This is the fixed body of a small planetary joint reducer; we build 500 a year. Heights are from the motor's face.

- Motor: 57 mm pilot, 1.5 high; six M4 screws from below on a 64 circle.
- Arm shell: 60 H7 bore, from 12 to 27.
- Two steel bearings, 55 outside, 6 wide: one stands on a face at 23, the other hangs under a face at 15.4. Touch only their outer rings, which are 53 in the bore.
- Three 37-tooth planets, module 0.5, 20 degrees, on a 15.75 radius, from 15.75 to 22.75. They roll in 100 fixed teeth.
- Loose gear ring, 54.99 outside, from 3.8 to 9.3, held by four 2 x 4 pins half sunk on a 54.8 circle.
- Cover rim, 56.96 across, from 2.6 to 3.8; below it a 0.8 snap ring for a 58.2 groove.

Peak loads: 23.8 N m on the teeth, 2.2 kN across each bearing, 500 N endwise. Case: 0 to 70 °C.

The bearings and the 100 teeth must share one axis, so I cut the teeth in the body itself, between the two seats. That calls for steel. An aluminium body would also grow about 0.03 mm away from the bearings when hot.

I turn it from toughened 42CrMo4 tube and broach the teeth. Their roots lie at 51.25 mm and every bore beyond them is wider, so the broach runs through. No hardening follows, which keeps the ring round. The seats are ground, each ending in a 1 mm undercut, and the body is nickel plated on the outside only, with its bore plugged: 0.005 mm of nickel on the rear seat's wall would use up all its play. The drum's 60 h7 is measured over the nickel.

The front seat is 0.01 tight. The rear has 0.01 of play, so that preload can draw its bearing home. Both shoulders are relieved inside 53 mm to clear the seals. The wall round the bearings is 2.5 mm, and 1.4 at the notch in the rim.

Six lugs, 6 mm wide, carry the M4 threads in place of a full flange, to save weight; that leaves 1 mm beside each thread. The four key grooves are 2.04 mm across, so all the pins drop in.

The part in build123d (millimetres):

```python
"""Housing. The second stage's ring teeth lie between the two bearing seats; its shoulders hold the output both ways."""

import math
from build123d import *

MODULE = 0.5
PRESSURE_ANGLE = 20
SUN_TEETH = 26
PLANET_TEETH = 37
RING_TEETH = SUN_TEETH + 2 * PLANET_TEETH
BACKLASH = 0.025  # off every tooth of the ring
SECOND_WIDTH = 7
RING_TIP_D = MODULE * (RING_TEETH - 2)
EDGE = 0.3  # lead-in and broken edge
SMALL_EDGE = 0.2
BLEND = 0.4  # at the foot of the drum
SEAT_PRESS = 0.01
SEAT_PLAY = 0.01  # the rear seat H6, so that the preload can draw its ring home
UNDERCUT_W = 1  # grinding relief
UNDERCUT_DEPTH = 0.2
OUTPUT_BEARING = (45, 55, 6, 48.7, 53, 2.5, 32)  # 6709-2RS; two, back to back, on either side of the second stage
JOURNAL_D, SEAT_D, BEARING_W = OUTPUT_BEARING[:3]
DRUM_D = 60  # h7
HOUSING_H = 30.5
BEARING_SUNK = 1.5
COLLAR_D, COLLAR_TOP, COLLAR_H = 62, 10.5, 1.4
NECK_D = 59
FLANGE_D, FLANGE_T = 61.5, 4.5
LUGS = 6
LUG_ANGLE = 30
LUG_W, LUG_TIP_D, LUG_ROOT_R, LUG_TIP_R = 6, 70, 1.6, 1.2
LUG_CIRCLE, LUG_THREAD = 64, 4  # M4
NOTCH_ANGLE, NOTCH_D, NOTCH_DEPTH = 157, 4, 1.1
NOTCH_L = 5
RELIEF_D, SEAL_RELIEF = 53, 0.2  # the shoulders touch the outer rings only
REAR_SUNK = 0.1  # the rear bearing's face lies this far below the planets' room, so that they clear the bearing once the preload has taken up its end play
RECESS_D = 57  # H7, for a motor's plain pilot
MOTOR_PILOT_H, PILOT_CLEAR = 1.5, 0.3  # that pilot at its highest, and the room over it
SNAP_GROOVE_D, SNAP_GROOVE_W = 58.2, 0.9
KEYS, KEY_CIRCLE, KEY_D, KEY_L = 4, 54.8, 2, 4  # ISO 2338 2 x 4, each half in the ring and half in the housing
KEY_ANGLE = 180 / RING_TEETH  # behind a tooth
KEY_FLOAT = 0.3
KEY_PLAY = 0.04  # so that all four keys drop in, with any ring in any housing
KEY_GROOVE_D = KEY_D + KEY_PLAY
WASHER_T = 0.2
END_FLOAT = 0.1  # of a second planet, whose faces are ground
SECOND_ROOM = SECOND_WIDTH + 2 * WASHER_T + END_FLOAT
COVER_RIM_T = 1.2
SNAP_T = 0.8
Z_OUTPUT = HOUSING_H - BEARING_SUNK - BEARING_W
Z_POST = Z_OUTPUT - SECOND_ROOM
Z_SHOULDER = Z_POST - REAR_SUNK
Z_COVER = MOTOR_PILOT_H + PILOT_CLEAR
Z_RING = Z_COVER + SNAP_T + COVER_RIM_T
UP = (0, 0, 1)
ON_BASE = (Align.CENTER, Align.CENTER, Align.MIN)
UNDER_TOP = (Align.CENTER, Align.CENTER, Align.MAX)


def polar(radius, angle):
    return (radius * math.cos(math.radians(angle)), radius * math.sin(math.radians(angle)))


def half_section(*corners):
    """The half section of a turned piece, from corners (diameter, height), (diameter, height, chamfer) or (diameter, height, radius, "round")."""
    with BuildSketch(Plane.XZ) as section:
        Polygon(*[(c[0] / 2, c[1]) for c in corners], align=None)
        for d, z, size, *rounded in (c for c in corners if len(c) > 2):
            corner = section.vertices().sort_by_distance((d / 2, z, 0))[0]
            if rounded:
                fillet(corner, size)
            else:
                chamfer(corner, size)
    return section.sketch


def involute_outline(teeth, thicker, tip_d, root_d):
    """Involute spur teeth with round roots, one tooth centred on +x. thicker is added to each tooth at the pitch circle."""
    pitch = MODULE * teeth / 2
    base = pitch * math.cos(math.radians(PRESSURE_ANGLE))
    tip, root = tip_d / 2, root_d / 2
    foot = max(base, pitch - MODULE, root)

    def involute(radius):
        angle = math.acos(min(base / radius, 1))
        return math.tan(angle) - angle

    def half_angle(radius):
        return math.degrees((math.pi * MODULE / 2 + thicker) / (2 * pitch) + involute(pitch) - involute(radius))

    radii = (foot, 0.6 * foot + 0.4 * tip, tip)  # one arc follows the involute within 0.006
    step = 360 / teeth
    with BuildLine(mode=Mode.PRIVATE) as tooth:
        ThreePointArc(*[polar(r, -half_angle(r)) for r in radii])
        ThreePointArc(polar(tip, -half_angle(tip)), (tip, 0), polar(tip, half_angle(tip)))
        ThreePointArc(*[polar(r, half_angle(r)) for r in reversed(radii)])
        ThreePointArc(polar(foot, half_angle(foot)), polar(root, step / 2), polar(foot, step - half_angle(foot)))
    return Face(Wire([edge.rotate(Axis.Z, k * step) for k in range(teeth) for edge in tooth.edges()]))


def ring_outline():
    """The opening inside a ring's teeth."""
    return involute_outline(RING_TEETH, BACKLASH, MODULE * (RING_TEETH + 2.5), RING_TIP_D)


def flange_outline():
    """The flange with its lugs."""
    with BuildSketch() as flange:
        Circle(FLANGE_D / 2)
        with PolarLocations(FLANGE_D / 2, LUGS, LUG_ANGLE):
            Rectangle(LUG_TIP_D - FLANGE_D + LUG_W, LUG_W)
        Circle(LUG_TIP_D / 2, mode=Mode.INTERSECT)
        for diameter, radius in ((FLANGE_D, LUG_ROOT_R), (LUG_TIP_D, LUG_TIP_R)):
            corners = [v for v in flange.vertices() if abs(math.hypot(v.X, v.Y) - diameter / 2) < 0.01 and abs(v.Y) > 0.01]
            fillet(corners, radius)
    return flange.sketch


groove_top = Z_COVER + SNAP_T
front_d, rear_d, undercut_d = SEAT_D - SEAT_PRESS, SEAT_D + SEAT_PLAY, SEAT_D + 2 * UNDERCUT_DEPTH
with BuildPart() as housing:
    extrude(flange_outline(), FLANGE_T)
    chamfer(housing.faces().sort_by(Axis.Z)[0].edges(), SMALL_EDGE)
    revolve(half_section((LUG_TIP_D - 2 * EDGE, FLANGE_T), (LUG_TIP_D + 2 * EDGE, FLANGE_T - 2 * EDGE), (LUG_TIP_D + 2 * EDGE, FLANGE_T)), Axis.Z, mode=Mode.SUBTRACT)
    revolve(half_section(
        (0, FLANGE_T), (NECK_D, FLANGE_T), (NECK_D, COLLAR_TOP - COLLAR_H), (COLLAR_D, COLLAR_TOP - COLLAR_H, SMALL_EDGE),
        (COLLAR_D, COLLAR_TOP, EDGE), (DRUM_D, COLLAR_TOP, BLEND, "round"), (DRUM_D, HOUSING_H, EDGE), (0, HOUSING_H)), Axis.Z)
    # motor recess with the snap ring's groove, rear seat, the ring's tip circle, front seat; each seat ends in an undercut
    revolve(half_section(
        (0, 0), (RECESS_D + 2 * EDGE, 0), (RECESS_D, EDGE), (RECESS_D, groove_top - SNAP_GROOVE_W),
        (SNAP_GROOVE_D, groove_top - SNAP_GROOVE_W), (SNAP_GROOVE_D, groove_top), (RECESS_D, groove_top), (RECESS_D, Z_RING),
        (rear_d, Z_RING, EDGE), (rear_d, Z_SHOULDER - UNDERCUT_W), (undercut_d, Z_SHOULDER - UNDERCUT_W), (undercut_d, Z_SHOULDER),
        (RELIEF_D, Z_SHOULDER), (RELIEF_D, Z_SHOULDER + SEAL_RELIEF), (RING_TIP_D, Z_SHOULDER + SEAL_RELIEF, EDGE),
        (RING_TIP_D, Z_OUTPUT - SEAL_RELIEF, EDGE), (RELIEF_D, Z_OUTPUT - SEAL_RELIEF), (RELIEF_D, Z_OUTPUT),
        (undercut_d, Z_OUTPUT), (undercut_d, Z_OUTPUT + UNDERCUT_W), (front_d, Z_OUTPUT + UNDERCUT_W),
        (front_d, HOUSING_H - EDGE), (front_d + 2 * EDGE, HOUSING_H), (0, HOUSING_H)), Axis.Z, mode=Mode.SUBTRACT)
    with PolarLocations(LUG_CIRCLE / 2, LUGS, LUG_ANGLE):
        Cylinder(LUG_THREAD / 2, FLANGE_T, align=ON_BASE, mode=Mode.SUBTRACT)
        Cone(LUG_THREAD / 2 + SMALL_EDGE, LUG_THREAD / 2, SMALL_EDGE, align=ON_BASE, mode=Mode.SUBTRACT)
    with Locations((*polar((DRUM_D + NOTCH_D) / 2 - NOTCH_DEPTH, NOTCH_ANGLE), HOUSING_H)):
        Cylinder(NOTCH_D / 2, NOTCH_L, align=UNDER_TOP, mode=Mode.SUBTRACT)
    with PolarLocations(KEY_CIRCLE / 2, KEYS, KEY_ANGLE):  # grooves for the first ring's keys
        Cylinder(KEY_GROOVE_D / 2, Z_RING + KEY_L + KEY_FLOAT, align=ON_BASE, mode=Mode.SUBTRACT)
    extrude(ring_outline(), HOUSING_H, UP, mode=Mode.SUBTRACT)  # ring teeth

result = housing.part
```
